Current from the top coil of a potted head has to reach a bus bar under the head's floor. Design the conductor that brings it down: pulses of 2,500 A, 80 A rms. Heights are from the floor's upper face.

- **Top:** the coil's tail, a flat copper strip 8 x 1.5 mm, crosses the conductor's axis with its underside at 74 and ends 6 mm beyond.
- **Floor:** 15 mm laminate with a 16.3 mm hole.
- **Bottom:** the bus bar's upper face lies at -18. An M8 bolt through it reaches 13.4 mm upwards and is tightened to 12 N m.

Beside the axis, the coil's band and the outer sleeve are each 11 mm away, and a live copper link is 14.3 mm away. Resin fills the space up to height 86 and has cured before the bolt is tightened. Count on the resin alone to stop the conductor from turning. We make 40 heads a year, with one of these in each.

A round copper bar does this with turning alone. It is ETP copper, 18 mm in diameter, which leaves 2 mm for resin towards band and sleeve.

The lowest 18 mm are turned to 16. The shoulder stands on the floor and sets the height, so the upper face meets the tail at 74; the whole piece is 92 long. The tail laps about 15 mm over that face and is soft-soldered, which does not soften the copper. Below, the stub projects 3 mm from the laminate, so the bus bar is pressed against copper only.

The M8 thread is 18 mm deep. Round it, π/4 x (16² - 8²) = 151 mm² remain, or 0.5 A/mm² rms. The bolt pulls 12 / (0.2 x 0.008) = 7.5 kN. With half the thread's cylinder in shear, that is 45 MPa.

The shank can stay smooth. Against 12 N m, the resin's bond sees only 12,000 / (π x 18 x 74 x 9) = 0.3 MPa.

The part in FreeCAD (millimetres):

```python
"""Long terminal. Z = 0 is its lower end, 18 mm below the floor's upper face."""

import FreeCAD as App
import Part
from FreeCAD import Vector

CORE = {4: 3.3, 5: 4.2, 6: 5, 8: 6.8, 10: 8.5}  # tap drills
RUN_OUT = 2.5  # drilled beyond a blind thread
END_T = 15
COIL_H = 17
COILS = 3
STRIP_T = 1.5
DISC_T = 1
TUBE_PLAY = 0.5  # between two discs
TUBE_D = 6
TERMINAL_D = 18
TERMINAL_TAP = 18
STUB_D = 16
TERMINAL_STUB = END_T + 3
LAYER = TUBE_D + TUBE_PLAY
TIER = LAYER + COIL_H + 2 * DISC_T
COIL_LEVELS = [LAYER + DISC_T + i * TIER for i in range(COILS)]
LONG_TERMINAL_L = TERMINAL_STUB + COIL_LEVELS[-1] + COIL_H - STRIP_T


def boss(d, low, high):
    return Part.makeCylinder(d / 2, high - low, Vector(0, 0, low))


def tap_blind(shape, d, depth, run_out=RUN_OUT):
    thread = Part.makeCylinder(d / 2, depth)
    core = Part.makeCylinder(CORE[d] / 2, depth + run_out)
    return shape.cut(thread).cut(core)


length = LONG_TERMINAL_L

part = boss(STUB_D, 0, TERMINAL_STUB)
part = part.fuse(boss(TERMINAL_D, TERMINAL_STUB, length)).removeSplitter()
part = tap_blind(part, 8, TERMINAL_TAP)

result = part
Part.show(result)
```
